The last bending link of a robot wrist swings between two fork cheeks and houses the tool's drive. Datum: bend axis (y) crossing the tool axis (z, tool downward).

- Trunnions bolt on at y = ±85, on the floors of 94 mm pilots sunk 3 mm into faces at y = ±88. At -y: ten M12 on a 74 mm circle, two 10 mm dowels on 42 mm, oil outside. At +y: six M8 on 78 mm, cables through 54 mm.
- Gearbox: face at z = -139, spigot 158 mm, 56 mm deep, flange 200 mm, eight M8 at radius 89 mm in two groups about ±x, one 10 mm dowel at x = -89, y = 0.
- Its motor, 100 mm square, reaches z = 117 and leaves upward. Its sockets reach y = 70.
- Cap: rim 164 x 168 mm at z = 138, M6 at (±74.5, ±40).
- Cheeks at y = ±91 out to 133 mm from the bend axis, and at ±103 beyond; fork buffers 202 mm from the bend axis.

Bend torque 1,320 Nm, peak 1,980 Nm; payload 2,305 N at z = -200. 1,500 a year.

Four machined sides have to hold their places round one cavity, so this is a ductile iron casting on a single core, milled from those sides.

The body is a drum of 135 mm radius about the bend axis, running down into the gearbox flange. That flange end is cut flat at y = ±88 to pass the cheeks by 3 mm. Its farthest corner is about 171 mm from the axis, clear of the buffers.

The drum's wall is 13 mm. On the drive side it is 31 mm up to the pilot's floor, so the M12 holes, threaded 21 mm deep, end blind and let no oil in. Ten screws at 70 kN hold 10 x 70 kN x 0.15 x 37 mm = 3.9 kNm, nearly twice the peak.

The cavity is shifted 10 mm toward the cable side, where the motor's sockets and the cables need room. Its top opening, 132 x 128 mm, lets the motor out.

Two reamed 8 mm holes, the only work on a fifth side (+x), take gauges for the zeros of the bend and turn joints.

The part in CadQuery (millimetres):

```python
"""Tilt body. A drum between the cheeks, round motor 6 and gearbox 6."""

from math import cos, pi, radians, sin, sqrt, tan
import cadquery as cq

FLANGE_REACH = 200
DRAFT = 1.5
STOCK = 4
LEAD_IN = 0.8
SEAL_SLOPE = tan(radians(30))
CORD_LEAD = 4
DOWEL = (10, 24)
GAUGE_D, GAUGE_DEPTH = 8, 7
PITCH = {6: 1, 8: 1.25, 12: 1.75}


def polar(r, angle):
    return r * cos(radians(angle)), r * sin(radians(angle))


def turned(profile):
    """A solid of revolution about z from corners (radius, z)."""
    return cq.Workplane("XZ").polyline(profile).close().revolve(360, (0, 0, 0), (0, 1, 0)).val()


def blend(body, pad, radius):
    """Adds a pad to the casting in hand, with a fillet where they meet."""
    shells = body.val().Shells() + pad.val().Shells()

    def joint(edge):
        middle = cq.Vertex.makeVertex(*edge.positionAt(0.5).toTuple())
        return all(middle.distance(shell) < 0.01 for shell in shells)

    return body.union(pad).edges().filter(joint).fillet(radius)


def seat(on, d, depth, lead=LEAD_IN, slope=1):
    """A machined seat; lead and slope are those of its chamfer."""
    r = d / 2
    profile = [(0, -depth), (r, -depth), (r, -lead), (r + (lead + 0.2) * slope, 0.2), (0, 0.2)]
    return turned(profile).moved(on.location)


def drilled(spots, d, depth, core, deep):
    """Holes of diameter d, each with a deeper core left by the drill."""
    r, core = d / 2, core / 2
    tool = turned([(0, -deep - core * tan(radians(20))), (core, -deep), (core, -depth), (r, -depth), (r, 0.5), (0, 0.5)])
    return spots.eachpoint(lambda at: tool.moved(at), True)


def tapped(spots, d, depth):
    return drilled(spots, d, depth, round(d - PITCH[d] + 0.001, 1), depth + 3 * PITCH[d])


def reamed(spots, d, depth):
    return drilled(spots, d, depth, d - 0.2, depth + 2)


GEARBOX_SPIGOT, GEARBOX_DEPTH, GEARBOX_OUT = 158, 44, 34
GEARBOX_SPOTS = [polar(89, a + b) for a in (0, 180) for b in (-54, -18, 18, 54)]
GEARBOX_PIN = (-89, 0)
GEARBOX_LID = 12  # gearbox 6 comes with its motor flange
PILOT = 3
TILT_R = 135
TILT_HALF = 88
DISC_D = 200
DISC_THICK = 27
TRUNNION_PILOT = 94
TRUNNION_BORE = 54
NOSE = DISC_THICK + GEARBOX_OUT - FLANGE_REACH
CAP_TOP = TILT_R + 3

GEARBOX_6 = cq.Plane(origin=(0, 0, NOSE), xDir=(1, 0, 0), normal=(0, 0, -1))
DRIVE_FACE = cq.Plane(origin=(0, -TILT_HALF, 0), xDir=(-1, 0, 0), normal=(0, -1, 0))
DRIVE_SEAT = cq.Plane(origin=(0, PILOT - TILT_HALF, 0), xDir=(-1, 0, 0), normal=(0, -1, 0))
TRUNNION_FACE = cq.Plane(origin=(0, TILT_HALF, 0), xDir=(-1, 0, 0), normal=(0, 1, 0))
TRUNNION_SEAT = cq.Plane(origin=(0, TILT_HALF - PILOT, 0), xDir=(-1, 0, 0), normal=(0, 1, 0))


def tilt_body_body():
    side = TILT_HALF - 3
    bend = 30 * tan(pi / 8)
    body = (
        cq.Workplane("XZ")
        .moveTo(0, NOSE)
        .lineTo(DISC_D / 2, NOSE)
        .lineTo(DISC_D / 2, -85 - bend)
        .tangentArcPoint((DISC_D / 2 - bend / sqrt(2), -85 + bend / sqrt(2)), relative=False)
        .lineTo(70, -55)
        .lineTo(0, -55)
        .close()
        .revolve(360, (0, 0, 0), (0, 1, 0))
        .intersect(cq.Workplane("XY").box(400, 2 * TILT_HALF, 400))
    )

    end_r = TILT_R - side * tan(radians(DRAFT))
    drum = (
        cq.Workplane("XY")
        .polyline([(0, -side), (end_r, -side), (TILT_R, 0), (end_r, side), (0, side)])
        .close()
        .revolve(360, (0, 0, 0), (0, 1, 0))
        .faces("|Y")
        .edges()
        .fillet(16)
    )
    body = blend(body, drum, 8)

    cap = cq.Workplane("XY", origin=(0, 0, CAP_TOP - 80)).rect(164, 168).extrude(80).edges("|Z").fillet(30)
    body = blend(body, cap, 8)

    # round cast bosses that narrow outward
    boss = (
        cq.Workplane("XZ", origin=(0, 8 - side, 0))
        .circle(60 + 15 * tan(radians(2 * DRAFT)))
        .extrude(8 + PILOT, taper=2 * DRAFT)
    )
    return body.union(boss).union(boss.mirror("XZ"))


def tilt_body_room():
    floor = NOSE + GEARBOX_DEPTH + GEARBOX_LID
    return (
        cq.Workplane("XZ", origin=(0, 73, 0))
        .circle(TILT_R - 13)
        .extrude(126)
        .faces("|Y")
        .edges()
        .fillet(10)
        .intersect(cq.Workplane("XY", origin=(0, 0, floor + 4)).rect(400, 400).extrude(105 - floor - 4))
        .union(
            cq.Workplane("XY", origin=(0, 10, floor + 2))
            .rect(132, 128)
            .extrude(TILT_R + 35 - floor - 2)
            .edges("|Z")
            .fillet(14)
        )
        .union(
            cq.Workplane("XY", origin=(0, 0, NOSE - 30))
            .circle(GEARBOX_SPIGOT / 2 - STOCK)
            .extrude(floor + 6 - NOSE + 30)
        )
        .union(cq.Workplane("XZ", origin=(0, 120, 0)).circle(TRUNNION_BORE / 2).extrude(55))
    )


tilt = tilt_body_body().cut(tilt_body_room())

# gearbox 6 seat, screws and dowel
tilt = (
    tilt.cut(seat(GEARBOX_6, GEARBOX_SPIGOT, GEARBOX_DEPTH + GEARBOX_LID + 1, CORD_LEAD, SEAL_SLOPE))
    .cut(tapped(cq.Workplane(GEARBOX_6).pushPoints(GEARBOX_SPOTS), 8, 18.5))
    .cut(reamed(cq.Workplane(GEARBOX_6).pushPoints([GEARBOX_PIN]), DOWEL[0], DOWEL[1] / 2))
)

# trunnion pilots, bend wheel screws and dowels, cable trunnion screws
tilt = (
    tilt.cut(seat(DRIVE_FACE, TRUNNION_PILOT, PILOT))
    .cut(seat(TRUNNION_FACE, TRUNNION_PILOT, PILOT))
    .cut(tapped(cq.Workplane(DRIVE_SEAT).polarArray(37, 18, 360, 10), 12, 21))
    .cut(reamed(cq.Workplane(DRIVE_SEAT).pushPoints([(21, 0), (-21, 0)]), 10, 12))
    .cut(tapped(cq.Workplane(TRUNNION_SEAT).polarArray(39, 0, 360, 6), 8, 14))
)

# cap screws
tilt = tilt.cut(tapped(cq.Workplane("XY", origin=(0, 0, CAP_TOP)).rarray(149, 80, 2, 2), 6, 12))

# zero holes of axes 5 and 6
for spot in ((TILT_R, 0, 0), (DISC_D / 2, 0, NOSE + 14)):
    tilt = tilt.cut(reamed(cq.Workplane("YZ", origin=spot).pushPoints([(0, 0)]), GAUGE_D, GAUGE_DEPTH))

result = tilt
```
